Each end of a small hinge barrel on a folding wooden rule is closed by one of these, 80,000 a year. Measured inward from the leg's edge, the flank of the last hinge plate lies at 3.77 mm; the part fills the space outside it on a 2 mm steel pivot, whose end is riveted over into a 90 degree cone 3.8 mm across, and it must press evenly on the plate without ever standing out past the edge, which is laid against the work. The wood is hollowed to 2.8 mm radius round the pivot, and the plates' eyes are 5 mm across.

The part is a thick washer that spaces, clamps and anchors the rivet. Its length and square ends matter most, so it is drilled and parted from rod on an automatic lathe, in free-cutting C360 brass.

It is 3.5 mm long and ends 0.27 mm inside the leg's edge, which keeps the reading edge clear. The outside is 5 mm, level with the plates' eyes and 0.3 mm clear of the hollowed wood.

The bore is 2 mm. Its outer end opens in a 90 degree countersink, 3.8 mm across and 0.9 mm deep, so that the pivot closes flush. This leaves a rim of 0.6 mm round the head and 2.6 mm of plain bore to keep the washer square.

CAD program (CadQuery, mm):

```python
"""End washer. Its outer end, at z = 0, is countersunk for the pivot's head."""

import cadquery as cq

BARREL_D = 5
KNUCKLE_D, KNUCKLE_HEAD = 2, 3.8        # the pivot is drawn wire; its tail for this head is half a diameter long
END_WASHER_L = 3.5

washer = (
    cq.Workplane("XY")
    .circle(BARREL_D / 2)
    .extrude(-END_WASHER_L)
    .faces(">Z")
    .workplane()
    .cskHole(KNUCKLE_D, KNUCKLE_HEAD, 90)
)

result = washer
```
